- Covers the box at the rear of a robot's base, in which a sliding end stop runs, and keeps that stop from lifting out.
- Datum: the robot's vertical axis, at the height of the box's top.
- The box's top is 337 wide outside and 294 inside, and its rear face lies 415 behind the axis. The rear wall is only 9 thick there.
- The side walls end 326 from the axis, because a striker sweeps through below. The lid must still cover the gap toward the drum.
- The drum, 258 in radius, turns past the lid's front edge.
- The stop's top lies 1 under the lid. No steady load; dust, and an occasional knock.
- It comes off for service. 150 a year.

A flat cover with one curved edge is a laser-cut blank. Mild steel S235, painted, suits a dusty floor.

The outline follows the box: 338 wide, with its rear edge at 415. The front is an arc of 264 radius, which leaves 6 to the drum. That makes the lid's front corners overhang the side walls by about 73, so it is 5 thick and needs no bracket in the striker's path. Where arc and sides would meet in a point, the corner is cut off to a 4 mm flat.

Four M5 countersunk screws hold it, 159 to each side and 305 and 398 behind the axis. All stand in the side walls, since the rear wall is too thin for a thread. The front pair sits close to where the walls end, to support the overhang. The countersinks take 2.9 of the 5 mm and leave the top flat.

The part in FreeCAD (millimetres):

```python
"""Box lid."""

import math
import FreeCAD as App
import Part
from FreeCAD import Vector

METRIC = {3: (0.5, 5.5, 2.5, 3.4, 6.5), 4: (0.7, 7, 3, 4.5, 8), 5: (0.8, 8.5, 4, 5.5, 10), 6: (1, 10, 5, 6.6, 11), 8: (1.25, 13, 6, 9, 15),
          10: (1.5, 16, 8, 11, 18), 12: (1.75, 18, 10, 13.5, 20), 16: (2, 24, 14, 17.5, 26), 20: (2.5, 30, 17, 22, 33), 24: (3, 36, 19, 26, 40)}

DRUM_R = 258
BOX_REAR = -420
BOX_HALF = 172
LID_THICK = 5
LID_BOLTS = [(x, s * (BOX_HALF - 13)) for x in (-398, -305) for s in (1, -1)]
LID_REAR, LID_HALF, LID_CLEAR = BOX_REAR + 5, BOX_HALF - 3, DRUM_R + 6
LID_TIP = -math.sqrt(LID_CLEAR**2 - (LID_HALF - 4) ** 2)

part = Part.makeBox(LID_TIP - LID_REAR, 2 * LID_HALF, LID_THICK, Vector(LID_REAR, -LID_HALF, 0))
corners = [e for e in part.Edges if e.BoundBox.ZLength > LID_THICK / 2 and abs(e.CenterOfMass.x - LID_REAR) < 0.01
           and e.BoundBox.YLength < 1]
part = part.makeFillet(4, corners)

cuts = [Part.makeCylinder(LID_CLEAR, LID_THICK)]
hole_r, sink_r = METRIC[5][3] / 2, 5.6
sink_depth = sink_r - hole_r  # 90 degree countersink
for x, y in LID_BOLTS:
    hole = Part.makeCylinder(hole_r, LID_THICK, Vector(x, y, 0))
    sink = Part.makeCone(hole_r, sink_r, sink_depth, Vector(x, y, LID_THICK - sink_depth))
    cuts.append(hole.fuse(sink))

result = part.cut(cuts).removeSplitter()
Part.show(result)
```
